Please design the cover that closes the camera's opening in the belly of a surveillance drone. The opening is 136 x 120 mm (fore-aft by across) with 12 mm corners, centred on the lens axis. The belly is nearly straight fore and aft and curves up 7 mm from the middle line to the opening's sides; the cover continues that surface. Behind the opening lies a rim, 1.65 mm in from the belly's outer face. It has two M3 threads on the middle line, 61 mm ahead of and behind the lens axis, each at the floor of a 9 mm recess that lies 2.2 mm in from the outer face. The lens is 60 mm across and ends 7 mm inside the belly. Cooling air for the whole body leaves here. The cover comes off whenever the camera is changed. It sees sun to 60 °C and light air loads. We need 100 a year.

The cover has to match a curved belly, let the lens see out and let the air leave. At 100 a year I print it in PA12 powder and paint it, since the curve and the screw seats then need no tool.

The plate is 1.5 mm thick, which leaves 0.15 mm to the rim, and 0.5 mm smaller than the opening all round. A 72 mm window round the 60 mm lens leaves a 6 mm ring, about 1,240 mm² for the cooling air.

At each screw an 8 mm boss reaches into the rim's 9 mm recess and stands on its floor at 2.2 mm. The screws therefore clamp solid material and don't bend the thin plate. The head's seat is sunk 0.4 mm, which gives it a flat face on the curved surface and leaves 1.8 mm under the head. The holes are 3.4 mm.

The model, in CadQuery:

```python
"""Belly cover. The camera looks through its window. The air that comes in round the spinner cools motor, controller and packs, and leaves round the lens.

x points forward and z up. The lens axis stands at x = -52, y = 0, and the belly's outer face lies at about z = 150 on the middle line.
"""

import math
import cadquery as cq

POD_WALL = 1.5
SEAM = 0.5  # gap round the cover
DRAFT = 2
CLEAR = {2.2: 2.5, 3: 3.4, 4: 4.5}  # clearance holes
POD_ROWS = [(-755, 19, 256, 294, 2), (-650, 42, 223, 321, 2.3), (-550, 63, 190, 341, 2.6), (-450, 82, 165, 356, 2.9), (-350, 97, 153, 368, 3.2),
            (-250, 107, 150, 380, 3.2), (-100, 114, 150, 395, 3.2), (50, 115, 151, 401, 3.2), (200, 113, 155, 399, 3.2), (300, 107, 162, 394, 3.2),
            (400, 94, 180, 388, 2.9), (480, 77, 206, 381, 2.7), (550, 57, 241, 366, 2.3), (610, 30, 282, 342, 2)]
POD_TAIL, POD_NOSE = POD_ROWS[0][0], POD_ROWS[-1][0]
POD_SECTIONS, POD_OVERRUN = 30, 6
DECK_Z = 198.5
CAMERA_X = -52
CAMERA_WINDOW = 72
BELLY_OPENING = (136, 120, 12)
BELLY_SCREW_X, BELLY_SPOT, BELLY_SEAT = (CAMERA_X - 61, CAMERA_X + 61), 0.4, 2.2  # depth of the head's seat, and of the cover's on its rim


def pod_row(x):
    """Half width, belly, back and fullness on smooth curves through the rows."""
    rates = [[(v - u) / (b[0] - a[0]) for u, v in zip(a, b)] for a, b in zip(POD_ROWS, POD_ROWS[1:])]
    slopes = [rates[0], *([(p + q) / 2 for p, q in zip(a, b)] for a, b in zip(rates, rates[1:])), rates[-1]]
    slopes[-1] = [2 * r - s for r, s in zip(rates[-1], slopes[-2])]
    k = min(max(sum(row[0] <= x for row in POD_ROWS) - 1, 0), len(rates) - 1)
    h = POD_ROWS[k + 1][0] - POD_ROWS[k][0]
    t = (x - POD_ROWS[k][0]) / h
    return [(1 + 2 * t) * (1 - t) ** 2 * a + t * (1 - t) ** 2 * h * p + t * t * (3 - 2 * t) * b + t * t * (t - 1) * h * q
            for a, b, p, q in zip(POD_ROWS[k], POD_ROWS[k + 1], slopes[k], slopes[k + 1])][1:]


def pod_section(x, wall):
    """The left half of the pod's outline at x, wall inside its outer face. It leans in from the middle plane by the draft."""
    row, ahead = pod_row(x), pod_row(x + 1)
    half, low, high = (v + way * wall * math.hypot(1, w - v) for v, w, way in zip(row, ahead, (-1, 1, -1)))
    lean, step, points = half * math.tan(math.radians(DRAFT)), math.pi / 12, []
    for k in range(13):
        s, c = math.sin(k * step), math.cos(k * step)
        r = (abs(s) ** row[3] + abs(c) ** row[3]) ** (-1 / row[3])
        points.append(cq.Vector(x, half * r * s, (low + high) / 2 - ((high - low) / 2 - lean * r * s) * r * c))
    tangents = [cq.Vector(0, way * half, lean) * step for way in (1, -1)]
    side = cq.Edge.makeSpline(points, tangents=tangents, parameters=list(range(13)), scale=False)
    return cq.Wire.assembleEdges([side, cq.Edge.makeLine(points[-1], points[0])])


def pod_body(wall=0.0):
    """The left half of the pod as a solid that runs a little past both ends."""
    first, step = POD_TAIL - POD_OVERRUN, (POD_NOSE - POD_TAIL + 2 * POD_OVERRUN) / POD_SECTIONS
    return cq.Solid.makeLoft([pod_section(first + k * step, wall) for k in range(POD_SECTIONS + 1)])


BELLY_SCREWS = [(x, 0, pod_row(x)[1] + BELLY_SPOT) for x in BELLY_SCREW_X]


def belly_patch(grow, outer, inner):
    """The part of the belly round the camera that lies between two depths under its outer face."""
    length, width, corner = BELLY_OPENING
    return (
        cq.Workplane("XY", origin=(CAMERA_X, 0, 0))
        .box(length + 2 * grow, width + 2 * grow, DECK_Z, centered=(True, True, False))
        .edges("|Z").fillet(corner + grow)
        .intersect(cq.Workplane(obj=pod_body(outer)))
        .cut(cq.Workplane(obj=pod_body(inner)))
        .mirror("XZ", union=True)
    )


screws = cq.Workplane("XY").pushPoints(BELLY_SCREWS)
seats = screws.cylinder(BELLY_SEAT - BELLY_SPOT, 4, centered=(True, True, False))
heads = screws.cylinder(POD_WALL, 3.2, direct=cq.Vector(0, 0, -1), centered=(True, True, False))
holes = cq.Workplane("XY").pushPoints([(x, 0) for x in BELLY_SCREW_X]).circle(CLEAR[3] / 2).extrude(DECK_Z)
window = cq.Workplane("XY").moveTo(CAMERA_X, 0).circle(CAMERA_WINDOW / 2).extrude(DECK_Z)

cover = belly_patch(-SEAM, 0, POD_WALL).union(seats).cut(heads).cut(holes).cut(window)

result = cover
```
